Design the deck that closes the body of a 7-inch camera drone and carries its battery. Dimensions are in mm from the hub centre, x towards the tail.

- It rests on eight standoffs with M3 threads, at (±37.5, ±16) and (±82.5, ±13). The screws are M3 × 8 with 5.7 heads, and need 6 of thread in the standoff.
- A battery with an action camera, 0.75 kg, is held by two 20 wide straps. Its centre should lie near the thrust centre, at x = 37.
- In a full-throttle climb this load presses down with 46 N, at worst all at one strap.
- The pilot's camera sits below the nose end, between the front standoffs, and tilts upwards.
- Propellers of 178 diameter turn about (127, ±107) and must clear the deck by 5 or more.
- It is used outdoors and crashed often, and every gram counts. 600 a year are needed.

With M3 × 8 screws and 6 mm of thread to fill, the plate is 2 mm thick. It is routed from carbon-epoxy sheet with the fibres lengthwise, in one set-up and without tooling.

Strap slots, 23 × 2.5 mm, lie at x = 10 and 60, so a battery centred between them sits at 35. The worst bending is with all 46 N at x = 10, between standoffs 75 mm apart: 46 × 47.5 × 27.5 / 75 = 800 N mm. Beside that strap, windows and slots leave about 18.6 mm of width, so the stress stays under 65 MPa against 600 for the sheet.

That margin pays for six pairs of windows. They leave a 6 mm spine and side rails, with a solid 10 mm bridge between the slots of each strap. The ends are rounded at 4 mm about the outer screws, which keeps the tail nearly 11 mm from the propellers. An 18 mm wide round notch at the nose opens the tilted camera's view. Upper edges are broken by 0.25 mm to spare the straps. But the straps pass under the deck and pull hardest on the lower edges of their slots, which, if left sharp, can cut a strap and drop the battery. So the lower edges of all four slots have a 0.25 mm break too, made by hand after routing and before any strap is fitted.

The part in build123d (millimetres):

```python
"""Top plate."""

import math
from build123d import *

PLATE_T = 2
EDGE_BREAK = 0.25  # on the upper edges and both ends of the strap slots: spares straps and wires, and leads the screws in
SCREW_HOLE = 3.2
INNER_POST, OUTER_POST = (37.5, 16), (82.5, 13)
END_R = 4  # round the outer standoffs
SIDE_TAPER, TIP_ANGLE, TIP_R = 4, 20, 12
SHOULDER_X, SHOULDER_R = 18, 60
WAIST_Y, WAIST_R = 19.8, 120
SPINE = 3  # half the width of the middle rib
RAIL = 6  # from the plate's side to its windows
WINDOW_R = 1.8
SLOT_W = 2.5  # for 20 mm battery straps
NOTCH_R = OUTER_POST[1] - END_R
FORE_STRAP, AFT_STRAP = 10, 60
STRAP_SLOTS, STRAP_SLOT_L = [(FORE_STRAP, 16.2), (AFT_STRAP, 13.6)], 23
FORE_STEP, AFT_STEP = 11.6, 9.2  # the windows narrow to these beside the strap slots
BRIDGE_W = 10  # across the plate, between each pair of strap slots
SHARP_R = 1.2


def polar(origin, length, angle):
    """The point at a length and an angle from another."""
    return (origin[0] + length * math.cos(math.radians(angle)), origin[1] + length * math.sin(math.radians(angle)))


def pairs(*points):
    """Each point with its mirror image across the body's centre line."""
    return [(x, side * y) for x, y in points for side in (1, -1)]


def fore(point):
    """The same place in the front half of the body."""
    return (-point[0], point[1])


NOSE_POSTS, TAIL_POSTS = pairs(fore(OUTER_POST), fore(INNER_POST)), pairs(INNER_POST, OUTER_POST)
SIDE_START = polar(OUTER_POST, END_R, 90 - SIDE_TAPER)
TIP_START = polar(OUTER_POST, END_R, TIP_ANGLE)
TIP = (TIP_START[0] + TIP_START[1] * math.tan(math.radians(TIP_ANGLE)), 0)


def side(x, inset=0):
    """The point at x on the body's tapering side, or inset from it."""
    return (x, SIDE_START[1] + (SIDE_START[0] - abs(x)) * math.tan(math.radians(SIDE_TAPER)) - inset)


LONG_WINDOW = [(45.7, SPINE), (68, SPINE), side(71.7, RAIL), side(41.3, RAIL)]
TOP_WINDOWS = [
    [fore(corner) for corner in reversed(LONG_WINDOW)],
    [(-39.3, SPINE), (-22.4, SPINE), side(-17.3, RAIL), side(-34.4, RAIL)],
    [(-15.6, SPINE), (FORE_STRAP - BRIDGE_W / 2, SPINE), (FORE_STRAP - BRIDGE_W / 2, FORE_STEP), (-2.4, FORE_STEP), (-4.5, 14.3), (-10.8, 14.5)],
    [(FORE_STRAP + BRIDGE_W / 2, SPINE), (29, SPINE), side(33.7, RAIL), side(24.3, RAIL), (22.2, FORE_STEP), (FORE_STRAP + BRIDGE_W / 2, FORE_STEP)],
    [(36.2, SPINE), (AFT_STRAP - BRIDGE_W / 2, SPINE), (AFT_STRAP - BRIDGE_W / 2, AFT_STEP), (47.5, AFT_STEP), side(45.7, RAIL), side(40.5, RAIL)],
    [(AFT_STRAP + BRIDGE_W / 2, SPINE), (84.5, SPINE), side(79, RAIL), side(73.8, RAIL), (72, AFT_STEP), (AFT_STRAP + BRIDGE_W / 2, AFT_STEP)],
]


def corners_at(sketch, *points):
    """The sketch's corners that lie nearest to these points."""
    return [sketch.vertices().sort_by_distance((x, y, 0))[0] for x, y in points]


def window_pair(corners, sharp=()):
    """A window with rounded corners, and its mirror image. The sharp corners take a smaller radius."""
    with BuildSketch() as windows:
        Polygon(*corners, align=None)
        for corner in corners:
            fillet(corners_at(windows, corner), SHARP_R if corner in sharp else WINDOW_R)
        mirror(about=Plane.XZ)
    return windows.sketch


shoulders = [side(SHOULDER_X), side(-SHOULDER_X)]
with BuildPart() as plate:
    with BuildSketch() as outline:
        with BuildLine():
            Line(TIP, TIP_START)
            RadiusArc(TIP_START, SIDE_START, -END_R)
            Polyline(SIDE_START, shoulders[0], (0, WAIST_Y), shoulders[1], fore(SIDE_START))
            RadiusArc(fore(SIDE_START), (-OUTER_POST[0], NOTCH_R), -END_R)
            RadiusArc((-OUTER_POST[0], NOTCH_R), (NOTCH_R - OUTER_POST[0], 0), NOTCH_R)
            mirror(about=Plane.XZ)
        make_face()
        fillet(corners_at(outline, TIP), TIP_R)
        fillet(corners_at(outline, *pairs(*shoulders)), SHOULDER_R)
        fillet(corners_at(outline, *pairs((0, WAIST_Y))), WAIST_R)
    extrude(amount=PLATE_T)
    for corners in TOP_WINDOWS:
        extrude(window_pair(corners), amount=PLATE_T, dir=(0, 0, 1), mode=Mode.SUBTRACT)
    with BuildSketch():
        with Locations(*pairs(*STRAP_SLOTS)):
            SlotOverall(STRAP_SLOT_L, SLOT_W)
    extrude(amount=PLATE_T, mode=Mode.SUBTRACT)
    with Locations(*NOSE_POSTS, *TAIL_POSTS):
        Hole(SCREW_HOLE / 2)
    chamfer(plate.faces().sort_by(Axis.Z)[-1].edges(), EDGE_BREAK)
    # The straps pull hardest on the slots' lower edges; these are broken by hand after routing.
    underside = plate.faces().sort_by(Axis.Z)[0]
    chamfer([edge for x, y in pairs(*STRAP_SLOTS) for edge in underside.wires().sort_by_distance((x, y, 0))[0].edges()], EDGE_BREAK)

result = plate.part
```
